- Sleeve round a toy drone camera's lens barrel; it closes the gap between barrel and case, so that grass and fingertips stay out.
- Datum: outer face of the camera's front cover, z = 0, lens toward +z.
- Front cover: wall 1.2 mm thick, with a round hole of 17.16 mm.
- Behind it: the lens holder, 13.6 mm square, with its face at z = -2.1.
- Beside that space: two screw bosses inside the cover, on opposite sides of the lens. They leave a circle of 18.8 mm free.
- Lens barrel: 12.1 mm across up to z = 14.2, then narrower, ending at z = 20. It must not be forced off centre.
- It goes in from behind before the cover is closed, and must not come out forward.
- 60,000 a year.

Fitting from behind makes the fastening simple. A flange 18.6 mm across is too big for the 17.16 mm hole. At 0.9 mm thick it fills the space between cover and lens holder, so the closed case holds the sleeve both ways with no screw or glue.

The body is 17 mm across in the hole and tapers slightly forward. The bore narrows from 12.7 mm at the rear to 12.3 mm at the mouth. That leaves 0.1 mm round the barrel where dirt would enter, and more behind, so the sleeve doesn't push the lens off centre.

It ends at z = 14, where the barrel's full diameter ends, with a rounded front edge. The lens still stands 6 mm further out, so this part neither shades the glass nor protects it in a crash.

ABS, moulded with a core pin right through. Parting and gate lie at the flange, which is hidden afterwards. The gate must be trimmed flush, as the flange's rim clears the cover's screw bosses by only 0.1 mm.

The model, in CadQuery:

```python
"""Lens hood. It passes the camera's front at z = 0; its flange is shut in between the front and the lens holder."""

import cadquery as cq

WALL = 1.2
CASE_FRONT = 11
HOOD_D = 17
HOOD_END = 25
LENS_D = 12.5
HOOD_FLANGE_D, HOOD_FLANGE_T = 18.6, 0.9

r, flange, length, back = HOOD_D / 2, HOOD_FLANGE_D / 2, HOOD_END - CASE_FRONT, -WALL - HOOD_FLANGE_T
hood = (
    cq.Workplane("XZ")
    .moveTo(LENS_D / 2 + 0.7, length)
    .radiusArc((r - 0.4, length - 3), 5)
    .lineTo(r, -WALL)
    .lineTo(flange, -WALL)
    .lineTo(flange, back)
    .lineTo(LENS_D / 2 + 0.1, back)
    .lineTo(LENS_D / 2 - 0.1, length)
    .close()
    .revolve(360, (0, 0), (0, 1))
)

result = hood
```
